In a conveyor's board clamp, springs push a lift bar up with 88 N. A turning shaft must hold the bar down, and in half a turn set it free to rise at least 6.3 mm. Design the piece on the shaft that does this. Each of the two rails has one: 300 a year.

Datum: the shaft's axis; x = 0 at the rail's inner face, toward the lane.
- The shaft is 10 mm square steel. As the lane's width changes, one of the pieces slides along it by up to 566 mm.
- A ball bearing, 20 x 32 x 7 mm, sits flush in the rail from x = -7 to 0 and carries the piece. A 1.2 mm circlip secures it from behind.
- The aluminium lift bar lies from x = 13 to 27. Its window is 50 mm wide, and its floor is 21.5 mm below the axis when the bar is down.

No lubrication near the boards. The motor gives 2 N m for both.

The piece rubs on an aluminium bar and slides along a steel shaft, both dry, so I choose acetal. The hub is turned from bar, the cam is milled off centre, and the bore is broached to 10.1 mm square, free to slide.

The cam is a disc of 36 mm, set 3.5 mm off the axis. Held down, it reaches 18 + 3.5 = 21.5 mm, the window's floor. Half a turn later it has let the bar go by 7 mm, which covers the 6.3. Sideways it also reaches 21.5 mm, inside the window's 25.

Torque for one is 88 x 3.5 = 0.31 N m, plus about as much friction at the rim, so two stay well under 2 N m.

The disc is 10 mm thick, from x = 15 to 25, and runs 2 mm inside both faces of the bar. A 23 mm shoulder rests on the bearing's inner ring, and a groove just behind the bearing takes the circlip. The thinnest wall is 2.4 mm, between the square's corner and the circlip's groove.

CAD program (CadQuery, mm):

```python
"""Eccentric, drawn with the shaft's axis along z: the brief's x is z here. The cam's throw lies along the program's x, which points down while the bar is held."""

import cadquery as cq

CAM_D = 36
CAM_THROW = 3.5
SQUARE_BORE = 10.1
LIFT_GUIDE = dict(w=12, h=8, sink=4.5, screw=3, block_w=27, block_l=45, top=13, under=3, holes=20, thread=3.5, length=65, pitch=25, count=3)  # size 12 miniature ball rail
BAR_T = 14

BEARINGS = {624: (4, 6.9, 13, 5), 608: (8, 12.5, 22, 7), 6804: (20, 23.8, 32, 7)}  # bore, inner ring, outside, width

BAR_X = LIFT_GUIDE["top"]
BEARING_GRIP = 0.012
CIRCLIP = (19, 1.3, 1.2)


def finish_hub(body, length):
    """The groove for the circlip behind the bearing, and the square bore."""
    groove = (
        cq.Workplane("XY", origin=(0, 0, -BEARINGS[6804][3] - CIRCLIP[1]))
        .circle(HUB_SHOULDER)
        .circle(CIRCLIP[0] / 2)
        .extrude(CIRCLIP[1])
    )
    bore = (
        cq.Workplane("XY", origin=(0, 0, -HUB_L))
        .rect(SQUARE_BORE, SQUARE_BORE)
        .extrude(HUB_L + length)
    )
    return body.cut(groove).cut(bore)


HUB_L, HUB_R, HUB_SHOULDER = 10, (BEARINGS[6804][0] + BEARING_GRIP) / 2, 11.5
HUB = [(HUB_R - 0.5, -HUB_L), (HUB_R, 0.5 - HUB_L), (HUB_R, 0), (HUB_SHOULDER, 0)]
CAM_FACE = (BAR_X + 2, BAR_X + BAR_T - 2)


def make_eccentric():
    hub = (
        cq.Workplane("XZ")
        .polyline([(0, -HUB_L), *HUB, (HUB_SHOULDER, CAM_FACE[0]), (0, CAM_FACE[0])])
        .close()
        .revolve(360, (0, 0, 0), (0, 1, 0))
    )
    cam = (
        cq.Workplane("XY", origin=(CAM_THROW, 0, CAM_FACE[0]))
        .circle(CAM_D / 2)
        .extrude(CAM_FACE[1] - CAM_FACE[0])
    )
    return finish_hub(hub.union(cam), CAM_FACE[1])


result = make_eccentric()
```
